A handle is needed for a quarter-turn water shutoff; it must show whether the valve is open and stop at both ends of its travel. Quantity: 20,000 a year, at low cost.

- Datum: the pipe's axis, measured out along the stem.
- Stem: M10 with two flats 7 mm apart, a shoulder at 40 mm and its end at 55 mm. A lock nut clamps the handle. The flats face along the pipe when the valve is open.
- Stop on the valve body: one rib, 5 mm wide, 10 to 19 mm from the stem's axis on one side along the pipe. Its top is at 39.5 mm.
- The valve's shell reaches out to 25.5 mm, and its bonnet is 23 mm across.
- Clockwise shuts.
- Load: 10 N m, also against the stops.
- A soft grip will be moulded on each end and must not pull off.
- Outdoors.

One piece of 3 mm S355 sheet does everything here, blanked and folded in dies. A 12 µm zinc coat is the cheap protection; in a pit that floods it will rust in time.

The handle is 84 mm long and lies along the pipe when open. Its wings are jogged 6 mm outward, which leaves 20 mm for fingers above the shell.

Two tabs fold down to 30 mm. One is lanced from a wing and meets the rib when open. The other comes from the side and meets the rib's other face when shut. At 10 N m the lanced tab takes 10,000 / 14.9 = 671 N on its edge. The rib backs the tab up to 39.5 mm, so the load sits close under the root, some 3 mm below the sheet's middle. There it twists the 7 × 3 mm section with 671 × 3 = 2,010 N mm, about 130 MPa of shear, and bends it to about 110 MPa: together some 250 MPa, against a yield of 355 MPa. At the tip, 11.5 mm below the sheet's middle, the same load would bend the tab to about 210 MPa where the fold begins, but twist the fold's root to about 480 MPa of shear, and the fold would give. The rib must therefore keep its full height.

The lanced slot in one wing and an 8 mm hole in the other let the grips' plastic run through and lock. Bends have an inside radius of 2.4 mm.

The part in CadQuery (millimetres):

```python
"""Handle."""

from math import radians, tan
import cadquery as cq

STEM_M = (10, 1.5)
STOP_W = 5
FLATS = 7
HANDLE_Z = 40
STEM_Z = 55
JOG_H = 6
HANDLE_T, HANDLE_W, HANDLE_L, WING_R = 3, 25.5, 84, 8  # the sheet's thickness
BEND_R, JOG_X, JOG_ANGLE = 2.4, 12, 60
TAB_Z, SIDE_TAB_W, LANCE_W, LANCE_ROOT, LANCE_X = 30, 9, 7, -11, -28.5
EYE_AT = (34.5, 4)
EYE_D = 8
WING_Z, LANCE_Y = HANDLE_Z + JOG_H + HANDLE_T / 2, (STOP_W + LANCE_W) / 2


def wing_plan():
    """Outline of the wings, with eye and lance, as a prism."""
    plan = cq.Workplane("XY").rect(HANDLE_L, HANDLE_W).extrude(STEM_Z).edges("|Z").fillet(WING_R)
    eye = cq.Workplane("XY").center(*EYE_AT).circle(EYE_D / 2).extrude(STEM_Z)
    lance_end = LANCE_X + LANCE_W / 2
    lance = (
        cq.Workplane("XY")
        .center(lance_end, LANCE_Y)
        .circle(LANCE_W / 2)
        .extrude(STEM_Z)
        .union(
            cq.Workplane("XY")
            .center((lance_end + LANCE_ROOT) / 2, LANCE_Y)
            .rect(LANCE_ROOT - lance_end, LANCE_W)
            .extrude(STEM_Z)
        )
    )
    return plan.cut(eye).cut(lance)


MID_Z, MID_R = HANDLE_Z + HANDLE_T / 2, BEND_R + HANDLE_T / 2
KNEE_X = JOG_X + MID_R * tan(radians(JOG_ANGLE / 2))


def handle_line(offset):
    """Line of the handle, offset upwards from the sheet's middle."""
    knee_x = KNEE_X - offset * tan(radians(JOG_ANGLE / 2))
    wing = [
        (knee_x, MID_Z + offset),
        (knee_x + JOG_H / tan(radians(JOG_ANGLE)), WING_Z + offset),
        (HANDLE_L / 2 + 8, WING_Z + offset),
    ]
    return [(-x, z) for x, z in wing[::-1]] + wing


def sheet():
    """Sheet of the handle, with its jogs bent."""
    inner_bends = cq.selectors.BoxSelector((-HANDLE_L / 2, -1, MID_Z), (HANDLE_L / 2, 1, WING_Z))
    outer_bends = cq.selectors.BoxSelector((-HANDLE_L / 2, -1, 0), (HANDLE_L / 2, 1, STEM_Z))
    return (
        cq.Workplane("XZ")
        .polyline(handle_line(HANDLE_T / 2) + handle_line(-HANDLE_T / 2)[::-1])
        .close()
        .extrude(HANDLE_W / 2 + 1, both=True)
        .edges("|Y")
        .edges(inner_bends)
        .fillet(BEND_R)
        .edges("|Y")
        .edges("<Z or >Z")
        .edges(outer_bends)
        .fillet(BEND_R + HANDLE_T)
    )


def stop_tab(plane, root, width):
    """Tab bent down from the sheet at its root."""
    outer_r = BEND_R + HANDLE_T
    return (
        plane.moveTo(root + 1, HANDLE_Z + HANDLE_T)
        .lineTo(root, HANDLE_Z + HANDLE_T)
        .tangentArcPoint((-outer_r, -outer_r))
        .lineTo(root - outer_r, TAB_Z)
        .lineTo(root - BEND_R, TAB_Z)
        .lineTo(root - BEND_R, HANDLE_Z - BEND_R)
        .tangentArcPoint((BEND_R, BEND_R))
        .lineTo(root + 1, HANDLE_Z)
        .close()
        .extrude(width / 2, both=True)
    )


def make_handle():
    # The lanced tab meets the bonnet's rib when open, the side tab when shut.
    lance_tab = stop_tab(cq.Workplane("XZ", origin=(0, LANCE_Y, 0)), LANCE_ROOT, LANCE_W)
    side_tab = stop_tab(
        cq.Workplane("YZ", origin=((STOP_W + SIDE_TAB_W) / 2, 0, 0)), -HANDLE_W / 2, SIDE_TAB_W
    )
    stem = (
        cq.Workplane("XY")
        .circle(STEM_M[0] / 2 + 0.1)
        .extrude(STEM_Z)
        .intersect(cq.Workplane("XY").rect(FLATS + 0.1, 20).extrude(STEM_Z))
    )
    return sheet().intersect(wing_plan()).union(lance_tab).union(side_tab).cut(stem)


result = make_handle()
```
